A robot's cables rise through the middle of its turning column, and this fixed tube keeps them apart from the gears and grease around it. Heights are from the face of the base on which it stands. That face has a Ø70 H7 bore with an O-ring 3.3 mm down, four M5 threads on Ø86, and a Ø6 grease outlet 53 mm from the axis, which must stay open. Around the tube lies a fixed Ø108 bore up to 22 mm, then turning bores no smaller than Ø74. A lip seal for a Ø70 shaft fills 198 to 206 mm, is pushed on from above and turns at up to 140°/s. The cable bundle is 56 mm across and passes a plastic bush with a 2.5 mm wall at the top. The yearly need is 300.

The bundle and its bush need 61 mm, so the bore is 62 mm. The seal fixes the outside at 70, which leaves a 4 mm wall and 2 mm to the nearest turning bore.

I turn it from C45 tube, because the seal would wear a groove in soft steel and C45 can be induction-hardened and ground. A 6 mm pilot below the flange centres it in the base and covers the O-ring. The flange is Ø100 and 6 thick, which holds the four screws, fits inside the Ø108 bore and ends at the near edge of the grease outlet, 50 mm from the axis.

Above the flange the tube runs 206 mm, so it ends 212 mm up. Its last 4.7 mm is a 25° cone that opens the seal's lip as it goes on. The cone starts just above the seal, so the whole seal runs on the full diameter.

The part in CadQuery (millimetres):

```python
"""J1 sleeve: z = 0 is the pilot's lower end, 6 mm below the base's face."""

import math
import cadquery as cq

PLAY = 0.04  # of a spigot in its H7 seat, up to 100 mm
EDGE = 0.5  # chamfer on turned edges
CLEAR = 5.5  # M5

d, bore, flange, thick, length = 70, 62, 100, 6, 206  # outside, bore, flange, its thickness, length beyond it
SLEEVE_PILOT = 6
SCREWS, SCREW_PCD, SCREW_START = 4, 86, 45
SEAL_LEAD, SEAL_LEAD_ANGLE = 2.2, 25  # the cone that opens each lip, a side

r = (d - PLAY) / 2
bore_r = bore / 2
flange_r = flange / 2
flange_top = SLEEVE_PILOT + thick
top = flange_top + length
lead_length = SEAL_LEAD / math.tan(math.radians(SEAL_LEAD_ANGLE))

# The flange lies toward z = 0; a pilot stands before it.
sleeve = (
    cq.Workplane("XZ")
    .polyline([
        (r - EDGE, 0),
        (r, EDGE),
        (r, SLEEVE_PILOT),
        (flange_r - EDGE, SLEEVE_PILOT),
        (flange_r, SLEEVE_PILOT + EDGE),
        (flange_r, flange_top - EDGE),
        (flange_r - EDGE, flange_top),
        (r, flange_top),
        (r, top - lead_length),
        (r - SEAL_LEAD, top),
        (bore_r + EDGE, top),
        (bore_r, top - EDGE),
        (bore_r, EDGE),
        (bore_r + EDGE, 0),
    ])
    .close()
    .revolve(360, (0, 0), (0, 1))
)

holes = (
    cq.Workplane("XY", origin=(0, 0, SLEEVE_PILOT))
    .polarArray(SCREW_PCD / 2, SCREW_START, 360, SCREWS)
    .circle(CLEAR / 2)
    .extrude(thick)
)

result = sleeve.cut(holes)
```
